Inside a small gripper a motor pinion drives the main shaft, which must receive up to 1.5 N·m in both directions. The pinion has 18 teeth of module 0.6, 20 degrees, 6 mm wide, and its axis lies 18 mm from the shaft's. Design the wheel it drives. The shaft is 8 mm with a 2 x 2 x 6 key standing 0.8 mm proud, and the wheel fills the 7.5 mm between a 9.95 mm shoulder and a ball bearing whose inner ring is 10.6 across. The plate that holds this bearing begins 5.8 mm from the shoulder, with a 14.5 mm hole round the shaft. A 6 mm lead screw also runs 18 mm from the shaft, past the wheel. The teeth are greased. 300 a year.

Centres of 18 mm and an 18-tooth pinion leave 42 teeth: pitch diameter 25.2, tips 26.4, which clears the lead screw by 1.8 mm. At 1.5 N·m the teeth carry 1500 / 12.6 = 119 N. On a 5 mm face that bends them with about 100 MPa, light for case-hardened 16MnCr5; the hard skin is there for wear. The face is 1 mm narrower than the pinion's, so small errors along the shaft don't shorten the contact.

The hub is 13.5 across, well under the tooth roots, so the hob runs out freely. It gives the key its full length, and turns in the plate's 14.5 mm hole with 0.5 mm to spare all round; the teeth end 0.8 mm before the plate. The last 0.5 mm steps down to a 10 mm nose that touches only the bearing's inner ring. After turning, hobbing and broaching the keyway, the teeth are hardened and the bore is ground to 8.01 with the wheel held by its teeth. That removes the bore's distortion and centres it on the teeth, which keep their own.

CAD program (build123d, mm):

```python
"""Gear."""

import math
from build123d import *

LEAD = 0.3  # lead-in chamfer of small seats and ends
REAR_BEARING = (8, 16, 5, 10.6)  # 688
KEY_W = 2
KEY_HUB = 1.1
MODULE = 0.6
GEAR_TEETH = 42
BACKLASH = 0.04
GEAR_W, GEAR_HUB_D, GEAR_HUB_L, GEAR_NOSE_D, GEAR_L = 5, 13.5, 7, 10, 7.5
GEAR_BORE = 8.01


def span(x, y):
    """A rectangle between two x and two y."""
    return Polygon((x[0], y[0]), (x[1], y[0]), (x[1], y[1]), (x[0], y[1]), align=None)


def steps(*lengths):
    """The outline of a turned piece from (diameter, from, to, chamfer at from, chamfer at to), as (radius, z)."""
    points = []
    for d, start, end, first, last in lengths:
        way = math.copysign(1, end - start)
        points += [(d / 2 - first, start), (d / 2, start + way * abs(first))] if first else [(d / 2, start)]
        points += [(d / 2, end - way * abs(last)), (d / 2 - last, end)] if last else [(d / 2, end)]
    return points


def half_section(outside, inside=None):
    """The sketch that is revolved: an outline and its bore, both running the same way."""
    inside = inside or [(0, outside[0][1]), (0, outside[-1][1])]
    with BuildSketch(Plane.XZ) as section:
        Polygon(*outside, *inside[::-1], align=None)
    return section.sketch


def tip_d(teeth):
    return MODULE * (teeth + 2)


def gear_outline(teeth):
    """Involute teeth of 20 degrees, the first on +x."""
    pitch_r = MODULE * teeth / 2
    base_r, root_r, tip_r = pitch_r * math.cos(math.radians(20)), pitch_r - 1.25 * MODULE, tip_d(teeth) / 2

    def half_tooth(r):
        roll = math.acos(min(1, base_r / r))
        return (math.pi * MODULE / 2 - BACKLASH) / (2 * pitch_r) + math.tan(math.radians(20)) - math.radians(20) - math.tan(roll) + roll

    def on(r, angle):
        return r * math.cos(angle), r * math.sin(angle)

    low_r, step = max(base_r, root_r), 2 * math.pi / teeth
    with BuildSketch() as outline:
        with BuildLine():
            for middle in [k * step for k in range(teeth)]:
                for side in (-1, 1):
                    ThreePointArc(*[on(r, middle + side * half_tooth(r)) for r in (low_r, pitch_r, tip_r)])
                    if low_r > root_r:
                        Line(*[on(r, middle + side * half_tooth(low_r)) for r in (root_r, low_r)])
                ThreePointArc(*[on(tip_r, middle + k * half_tooth(tip_r)) for k in (-1, 0, 1)])
                ThreePointArc(*[on(root_r, middle + a) for a in (half_tooth(low_r), step / 2, step - half_tooth(low_r))])
        make_face()
    return outline.sketch


GEAR_OUT = steps((GEAR_NOSE_D, -GEAR_L, -GEAR_HUB_L, 0, 0), (GEAR_HUB_D, -GEAR_HUB_L, -GEAR_W, LEAD, -0.5), (tip_d(GEAR_TEETH), -GEAR_W, 0, LEAD, LEAD))
GEAR_IN = steps((GEAR_BORE, -GEAR_L, 0, -LEAD, -LEAD))


def tooth_gaps(teeth):
    with BuildSketch() as gaps:
        Circle(tip_d(teeth))
        add(gear_outline(teeth), mode=Mode.SUBTRACT)
    return gaps.sketch


with BuildPart() as gear:
    revolve(half_section(GEAR_OUT, GEAR_IN), Axis.Z)
    extrude(tooth_gaps(GEAR_TEETH), amount=GEAR_W, both=True, mode=Mode.SUBTRACT)
    with BuildSketch():
        span((-KEY_W / 2, KEY_W / 2), (0, REAR_BEARING[0] / 2 + KEY_HUB))
    extrude(amount=-GEAR_L, mode=Mode.SUBTRACT)

result = gear.part
```
